This is the underside of a table-top ball launcher. It carries the mechanism and the cells. Coordinates in mm: z up from the table, origin on the housing's axis, balls leave toward -y.

- Housing above: meets it on a wavy seam 16 to 26 mm up, at 75 to 77 mm radius. Its four posts end at z 66, at (-45, -24), (45, -24), (-50, 9) and (38.5, 36); 2.6 mm screws enter them from below.
- Ball chamber: three legs at z 34, at (±27.8, -50) and (-23.5, -7.2).
- Gear case: three feet at z 36, at (-21.5, -27), (-21.5, 43.5) and (27, 41.5).
- A blow of 0.07 J comes down through the gear case at (0, -23.5), z 22.9, when a shot has no ball.
- Four AA cells side by side, loaded from below between sprung contacts; a reversed cell must not connect.
- Door 64 x 80 x 1.8 mm, y -30 to 50, hooked over the floor's edge in front by two 8 mm wide tabs at x ±12, and screwed at (0, 44).
- Must not tip easily. 100,000 a year.

Bosses, posts and a cell bay in one piece at 100,000 a year call for injection-moulded ABS. Everything draws up or down, so the mould needs no slide.

- The dish is 155 mm across with a 1.8 mm floor. Five feet stand on a 64.5 mm radius. Their tipping edge is 64.5 × cos 36° = 52 mm from the axis; three feet would give 32 mm.
- The posts that meet the housing's are hollow from below, so the screw heads sit up at z 64 and 8 mm screws suffice.
- The cell bay's front wall runs under the point of the blow. A block on it and three ribs in front of it take the load into that wall. The door's opening lies below, so the wall carries the load as a beam, 56 mm long and 17 mm high, to the bay's side walls and the frame round the opening.
- Cheeks beside each plus contact leave a 6.6 mm gap. A cell's pip passes, but the flat end of a reversed cell is stopped. A cell may be only 49.2 mm long, and its pip only 1.0 mm high, so the bay's end walls stand at x ±28.0. The contacts' free tongues stand 3.7 mm from them, so they are 2 × (28.0 - 3.7) = 48.6 mm apart, and the plus cheeks stand 0.43 mm beyond the tongue. The shortest cell and the lowest pip both press, and a reversed cell is still stopped. With the walls 0.7 mm further out and the cheeks' faces in the same place, the tongues would be 50.0 mm apart and the cheeks 1.13 mm beyond them, and such cells wouldn't connect. At a minus end the cheeks stop a cell when the tongue has given 1.4 mm, but a reversed cell's pip passes between them. Such a cell may be 50.5 mm long and rests on the plus cheeks, 23.87 mm from the bay's middle, so it pushes the minus tongue in by 50.5 - 23.87 - 24.3 = 2.3 mm; the contacts' designer is asked for tongues that spring back from that.
- Eight ribs inside the rim locate the housing sideways.
- The long inside corners have 0.8 mm radii.

The model, in CadQuery:

```python
"""Base. A dish on five feet, with the cell bay in it."""

import math
import cadquery as cq

DRAFT = 1
FINE_DRAFT = 0.6
CORNER_R, ROOT_R = 0.8, 0.5  # inside corners between walls, and roots of bosses and ribs
SCREW_L = 8
PILOT_D = 1.95
CLEAR_D = 2.9
HEAD_ROOM_D = 5.4
BOSS_D = 5.6
SCREW_FLOOR = 2
LEAD_IN = 0.4
LOCATOR_D = 4.2
LOCATOR_H = 1.6
LID_Z = 137
LID_R = 60
TAPER = 8
WALL, SHELL_WALL, LAP_PLAY = 1.8, 2, 0.15
FLOOR_Z, DISH_R, DISH_ROUND, DISH_INNER_R, DISH_TOP = 4, 77.5, 12, 74.1, 28
SEAM_Z, SEAM_FOUR_WAVES, SEAM_TWO_WAVES = 20.1, 3.6, 2.3
FEET, FOOT_CIRCLE_R, FOOT_D = 5, 64.5, 12.6  # evenly spaced
RIM_RIBS, RIM_RIB_TOP = (22, 55, 125, 158), 23  # degrees to each side of the port
SHELL_POSTS = [(-45, -24), (45, -24), (-50, 9), (38.5, 36)]  # under the housing's posts
POST_JOINT_Z = 66
BASE_POST_D = 8.6
PIP_REACH = 0.43  # how far the plus cheeks stand out beyond the free tongue; a cell's pip may be only 1.0 high
CELL_PITCH = 14.8
CELL_Z = 13.4
BAY_X, BAY_Y, BAY_Z, BAY_WALL, BAY_MIDDLE = 28, 30.2, 21, 1.6, 7  # its front wall stands under the blow of a shot without a ball
DOOR_X, DOOR_FRONT, DOOR_BACK, DOOR_PLAY, NAIL_NOTCH = 32, -30, 50, 0.2, (12, 3.5, 2.8)
DOOR_SCREW, DOOR_CUP_D, DOOR_CUP_H, DOOR_TABS, DOOR_TAB_W = (0, 44), 8.4, 2.4, (-12, 12), 8
DOOR_SCREW_L = 12
DOOR_NECK_L = 7
CREST_X, MINUS_STOP_X, CHEEK_GAP, CHEEK_T, CONTACT_SLOT, SIGN_SIZE = 3.7, 2.3, 6.6, 1.2, 1.1, (6, 1.2, 0.3)
CONTACT_EDGE = 6.2
TAG_W = 2.6
RIB_LOW = 10.2
CHAMBER_LEGS = [(-27.8, -50), (27.8, -50), (-23.5, -7.2)]
LEG_Z = 34
CASE_OUTLINE = [(-38, 22.9), (36, 22.9), (50.4, 39), (50.4, 62), (40, 76), (40, 108), (33, 116), (20, 116), (4, 95), (4, 68), (-3, 50), (-12, 40), (-38, 38)]
CASE_FEET, CASE_FOOT_Z = [(-21.5, -27), (-21.5, 43.5), (27, 41.5)], 36  # x, y
PAD_SIZE = (16, 8, 5)
PAD_CENTRE = -23.5
ANVIL_RIBS = (-3.6, 0, 3.6)


def tan(degrees):
    return math.tan(math.radians(degrees))


def polar(radius, degrees):
    return (radius * math.cos(math.radians(degrees)), radius * math.sin(math.radians(degrees)))


def skin(z):
    """Radius of the housing's cone."""
    return LID_R + (LID_Z - z) * tan(TAPER)


BAY_ROOF = BAY_Z + BAY_WALL
BAY_FRONT, BAY_BACK = BAY_MIDDLE - BAY_Y, BAY_MIDDLE + BAY_Y
CELL_YS = [BAY_MIDDLE + (k - 1.5) * CELL_PITCH for k in range(4)]
CELLS = list(zip(CELL_YS, (-1, 1, -1, 1)))  # each cell's y, and the way along x that its plus points
DOOR_SCREW_Z = FLOOR_Z + DOOR_CUP_H
DOOR_BOSS_TOP = DOOR_SCREW_Z + DOOR_SCREW_L + 2.6
CASE_FLOOR = CASE_OUTLINE[0][1]


def together(*tools):
    """All the tools' solids on one stack."""
    return cq.Workplane().newObject([solid for tool in tools for solid in tool.solids().vals()])


def placed(tool, at, turn=0):
    """Turned about z, then moved to its place."""
    return tool.rotate((0, 0, 0), (0, 0, 1), turn).translate((*at, 0))


def peg(at, root, tip, tip_d, draft=FINE_DRAFT):
    """A round boss or core pin along z, narrowing from its root to its tip."""
    way, high = math.copysign(1, tip - root), abs(tip - root)
    start, along = cq.Vector(*at, root), cq.Vector(0, 0, way)
    if draft:
        solid = cq.Solid.makeCone(tip_d / 2 + high * tan(draft), tip_d / 2, high, start, along)
    else:
        solid = cq.Solid.makeCylinder(tip_d / 2, high, start, along)
    return cq.Workplane(obj=solid)


def chamfered_peg(at, root, tip, tip_d, lead=LEAD_IN):
    """A peg with a lead-in at its tip."""
    r, way = tip_d / 2, math.copysign(1, tip - root)
    return placed(turned([(0, root), (r + abs(tip - root) * tan(FINE_DRAFT), root), (r, tip - way * lead), (r - lead, tip), (0, tip)]), at)


def drafted(outline, root, tip, draft=FINE_DRAFT):
    """An outline at the level of its root, narrowing toward its tip."""
    solid = outline.extrude(abs(tip - root), taper=draft)
    return (solid if tip > root else solid.mirror("XY")).translate((0, 0, root))


def coved(solid, root, radius=ROOT_R):
    """With a radius round its root, where it stands on a wall."""
    wall = block((-200, 200), (-200, 200), root, root + math.copysign(1, root - solid.val().BoundingBox().center.z), 0)
    foot = wall.union(solid).edges().filter(lambda e: abs(e.Center().z - root) < 0.01 and e.Length() < 200)  # not the wall's own rim
    return foot.fillet(radius).cut(wall)


def block(xs, ys, root, tip, draft=FINE_DRAFT):
    (x0, x1), (y0, y1) = sorted(xs), sorted(ys)
    return drafted(cq.Workplane("XY", origin=((x0 + x1) / 2, (y0 + y1) / 2, 0)).rect(x1 - x0, y1 - y0), root, tip, draft)


def turned(points):
    """A profile of (r, z) revolved about z."""
    return cq.Workplane("XZ").polyline(points).close().revolve(360, (0, 0, 0), (0, 1, 0))


def across(points, reach=120):
    """A profile in the xz plane, run through along y."""
    return cq.Workplane("XZ").polyline(points).close().extrude(reach, both=True)


def beside_seam(reach):
    """All that lies above (reach > 0) or below the wavy seam of shell and base."""
    rings = []
    for radius in (68, 100):
        points = [cq.Vector(*polar(radius, a), SEAM_Z + SEAM_FOUR_WAVES * math.cos(math.radians(4 * a)) + SEAM_TWO_WAVES * math.cos(math.radians(2 * a))) for a in range(45, 405, 9)]
        rings.append(cq.Edge.makeSpline(points, periodic=True, parameters=list(range(len(points) + 1))))
    return cq.Workplane(obj=cq.Solid.extrudeLinear(cq.Face.makeRuledSurface(*rings), cq.Vector(0, 0, reach)))


def contact_seats():
    """Each contact's place and turn (its back on the end wall, x into the bay) and its number of tongues."""
    bridges = [((BAY_X, BAY_MIDDLE + y), 180) for y in (-CELL_PITCH, CELL_PITCH)] + [((-BAY_X, BAY_MIDDLE), 0)]
    return [(seat, 2) for seat in bridges] + [(((-BAY_X, y), 0), 1) for y in CELL_YS[::3]]


def contact_half_width(tongues):
    return (tongues - 1) * CELL_PITCH / 2 + CONTACT_EDGE


def contact_ribs():
    """Each contact slides into two grooved ribs, and each tongue lies between two cheeks.
    At a plus end the cheeks stand out beyond the free tongue, so that only the cell's pip reaches it; at a minus end they stop a cell that lies the right way round when the tongue has given 1.4."""
    ribs, slot, lip, gap = [], CONTACT_SLOT, CONTACT_SLOT + 1, CHEEK_GAP / 2
    for seat, tongues in contact_seats():
        half, inner = contact_half_width(tongues) - 0.02, tongue_places(tongues)[-1] + gap
        corners = [(-0.5, half), (slot, half), (slot, inner), (lip, inner), (lip, half + 1.5), (-0.5, half + 1.5)]
        grooved = drafted(cq.Workplane("XY").polyline(corners).close(), BAY_Z, RIB_LOW)
        ribs += [placed(grooved, *seat), placed(grooved.mirror("XZ"), *seat)]
        if tongues == 2:
            ribs.append(placed(block((slot, lip), (gap - CELL_PITCH / 2, CELL_PITCH / 2 - gap), BAY_Z, RIB_LOW), *seat))
    for y, plus in CELLS:
        for end, face in ((plus, CREST_X + PIP_REACH), (-plus, MINUS_STOP_X)):
            ramp = across([(lip, RIB_LOW), (face + 1, RIB_LOW), (face + 1, RIB_LOW + face + 1 - lip)])
            cheeks = [block((slot, face), (side * gap, side * (gap + CHEEK_T)), BAY_Z, RIB_LOW).cut(ramp) for side in (-1, 1)]
            ribs += [placed(cheek, (end * BAY_X, y), 90 + 90 * end) for cheek in cheeks]
    return ribs


def polarity_signs():
    """Sunk in the bay's roof, at each end of each cell."""
    long, wide, deep = SIGN_SIZE
    stroke = block((-long / 2, long / 2), (-wide / 2, wide / 2), BAY_Z, BAY_Z + deep, 0)
    return [placed(stroke, (end * BAY_X / 2, y), turn) for y, plus in CELLS for end, turn in ((plus, 0), (plus, 90), (-plus, 90))]


def anvil():
    """The gear case rests on it, so that the blow of a shot without a ball goes straight into the bay's front wall."""
    front, back = PAD_CENTRE - PAD_SIZE[1] / 2 - 0.5, PAD_CENTRE + PAD_SIZE[1] / 2
    ribs = [block((x - 0.75, x + 0.75), (front, BAY_FRONT - BAY_WALL / 2), FLOOR_Z + WALL, CASE_FLOOR) for x in ANVIL_RIBS]
    return [*ribs, block((-PAD_SIZE[0] / 2, PAD_SIZE[0] / 2), (BAY_FRONT - BAY_WALL + 0.3, back), BAY_ROOF, CASE_FLOOR, 0)]


def bay_tie(width, reach):
    """The plan of a rib from the bay's front or back wall, with a radius on each side of its root."""
    x, r = width / 2, CORNER_R
    foot, bend = x + r + 0.2, r * (1 - math.sqrt(0.5))
    return (
        cq.Workplane("XY")
        .moveTo(-foot, -BAY_WALL / 2)
        .lineTo(foot, -BAY_WALL / 2)
        .lineTo(foot, 0)
        .lineTo(x + r, 0)
        .threePointArc((x + bend, bend), (x, r))
        .lineTo(x, reach)
        .lineTo(-x, reach)
        .lineTo(-x, r)
        .threePointArc((-x - bend, bend), (-x - r, 0))
        .lineTo(-foot, 0)
        .close()
    )


def boss_ties():
    """Join the bosses that touch the bay's walls fully to them."""
    walls = (BAY_FRONT - BAY_WALL, BAY_BACK + BAY_WALL)
    within = block((-BAY_X - BAY_WALL, BAY_X + BAY_WALL), (-60, 60), FLOOR_Z + WALL, CASE_FLOOR)  # no tie juts past the bay's corners
    return [
        placed(drafted(bay_tie(BOSS_D - 0.8, abs(y - wall)), FLOOR_Z + 2 * WALL, BAY_ROOF), (x, wall), 180 if wall < BAY_MIDDLE else 0).intersect(within)
        for x, y in CASE_FEET for wall in walls if abs(y - wall) < BOSS_D / 2
    ]


def nail_notch(grow):
    wide, long, deep = NAIL_NOTCH
    return block((-wide / 2 - grow, wide / 2 + grow), (DOOR_BACK - 1 - grow, DOOR_BACK + long + grow), FLOOR_Z, FLOOR_Z + deep + grow, DRAFT)


def door_tab_windows():
    return [block((x - DOOR_TAB_W / 2 - 0.3, x + DOOR_TAB_W / 2 + 0.3), (DOOR_FRONT - 3, BAY_FRONT - BAY_WALL), FLOOR_Z + WALL, FLOOR_Z + 2 * WALL + CORNER_R, 0) for x in DOOR_TABS]


def base_bosses():
    """Place and top of the bosses that carry gear case and chamber."""
    return [(at, LEG_Z) for at in CHAMBER_LEGS] + [(at, CASE_FOOT_Z) for at in CASE_FEET]


def boss_root(at):
    return BAY_ROOF if BAY_FRONT < at[1] < BAY_BACK else FLOOR_Z + WALL


def tongue_places(tongues):
    return [(k - (tongues - 1) / 2) * CELL_PITCH for k in range(tongues)]


floor_top, frame_top, round_z = FLOOR_Z + WALL, FLOOR_Z + 2 * WALL, FLOOR_Z + DISH_ROUND
feet = [polar(FOOT_CIRCLE_R, k * 360 / FEET) for k in range(FEET)]
frame, lean = DOOR_PLAY + BAY_WALL, (BAY_Z - floor_top) * tan(FINE_DRAFT)
inside_shell = turned([(0, 0), (66, 0), (74.5, 9), (skin(round_z) - SHELL_WALL - LAP_PLAY, round_z), (skin(DISH_TOP) - SHELL_WALL - LAP_PLAY, DISH_TOP), (0, DISH_TOP)])
rib = block((70.5, 76), (-0.7, 0.7), floor_top + 1, RIM_RIB_TOP).intersect(inside_shell)
bay = block((-BAY_X - lean, BAY_X + lean), (BAY_FRONT, BAY_BACK), floor_top, BAY_Z)

base = (
    cq.Workplane("XZ")
    .moveTo(0, FLOOR_Z)
    .lineTo(DISH_R - DISH_ROUND, FLOOR_Z)
    .radiusArc((DISH_R, round_z), -DISH_ROUND)
    .lineTo(DISH_R - (DISH_TOP - round_z) * tan(TAPER / 2), DISH_TOP)
    .lineTo(DISH_INNER_R + 0.3, DISH_TOP)
    .lineTo(DISH_INNER_R, round_z - 5)
    .radiusArc((DISH_R - DISH_ROUND, floor_top), DISH_ROUND - WALL)
    .lineTo(0, floor_top)
    .close()
    .revolve(360, (0, 0, 0), (0, 1, 0))
)
base = base.union(together(*[peg(at, floor_top - 0.1, 0, FOOT_D, 3) for at in feet])).edges("<Z").fillet(0.8)
base = base.cut(together(
    beside_seam(20),
    *[peg(at, floor_top + 2, WALL, FOOT_D - 2 * WALL, 3).edges("<Z").fillet(CORNER_R) for at in feet],
))
base = base.union(together(  # rim ribs, door frame, cell bay and posts
    *[placed(rib, (0, 0), side * a - 90) for a in RIM_RIBS for side in (-1, 1)],
    coved(block((-DOOR_X - frame, DOOR_X + frame), (DOOR_FRONT - frame, DOOR_BACK + frame), floor_top, frame_top), floor_top, CORNER_R),
    coved(block((-BAY_X - BAY_WALL - lean, BAY_X + BAY_WALL + lean), (BAY_FRONT - BAY_WALL, BAY_BACK + BAY_WALL), frame_top, BAY_ROOF), frame_top, CORNER_R),
    *anvil(),
    *boss_ties(),
    nail_notch(WALL),
    peg(DOOR_SCREW, floor_top, floor_top + DOOR_CUP_H + WALL, DOOR_CUP_D + 2 * WALL),
    coved(peg(DOOR_SCREW, frame_top + DOOR_CUP_H, DOOR_BOSS_TOP, BOSS_D), frame_top + DOOR_CUP_H),
    *[coved(peg(at, floor_top, POST_JOINT_Z, BASE_POST_D), floor_top, CORNER_R) for at in SHELL_POSTS],
    *[coved(chamfered_peg(at, boss_root(at), LEG_Z, BOSS_D + 0.4), boss_root(at)) for at in CHAMBER_LEGS],
    *[coved(peg(at, frame_top, CASE_FOOT_Z, BOSS_D + 0.4), frame_top) for at in CASE_FEET],
    *[chamfered_peg(at, CASE_FOOT_Z, CASE_FOOT_Z + LOCATOR_H, LOCATOR_D) for at in CASE_FEET],
))
base = base.cut(together(  # their hollows and holes
    block((-DOOR_X - DOOR_PLAY, DOOR_X + DOOR_PLAY), (DOOR_FRONT - DOOR_PLAY, DOOR_BACK + DOOR_PLAY), FLOOR_Z, floor_top, 0),
    bay.edges("(not #Z) or (|X and >Z)").fillet(CORNER_R),  # at its ends the contacts stop in the roof's corners, between ribs
    nail_notch(0),
    *door_tab_windows(),
    *[placed(block((0, CONTACT_SLOT), (-TAG_W / 2 - 0.4, TAG_W / 2 + 0.4), BAY_Z, BAY_ROOF, 0), *seat) for seat, tongues in contact_seats() if tongues == 1],
    peg(DOOR_SCREW, floor_top, floor_top + DOOR_CUP_H, DOOR_CUP_D + 2 * DOOR_PLAY, 0),
    peg(DOOR_SCREW, floor_top, DOOR_SCREW_Z + DOOR_NECK_L, CLEAR_D),  # the captive screw's thread runs free here
    peg(DOOR_SCREW, DOOR_SCREW_Z + DOOR_NECK_L, DOOR_BOSS_TOP - 1.5, PILOT_D),
    *[peg(at, FLOOR_Z, POST_JOINT_Z - SCREW_FLOOR, HEAD_ROOM_D) for at in SHELL_POSTS],
    *[peg(at, POST_JOINT_Z - SCREW_FLOOR, POST_JOINT_Z, CLEAR_D, 0) for at in SHELL_POSTS],
    *[peg(at, top + LOCATOR_H, top - SCREW_L, PILOT_D) for at, top in base_bosses()],
    *[peg(at, boss_root(at) - 2, top - SCREW_L - 1.5, PILOT_D + 0.8) for at, top in base_bosses()],
))
dividers = [coved(block((-BAY_X + 8, BAY_X - 8), (y - 0.6, y + 0.6), BAY_Z, CELL_Z + 3.2), BAY_Z) for y in (BAY_MIDDLE - CELL_PITCH, BAY_MIDDLE, BAY_MIDDLE + CELL_PITCH)]
base = base.union(together(*contact_ribs(), *dividers))
base = base.cut(together(*polarity_signs()))

result = base
```
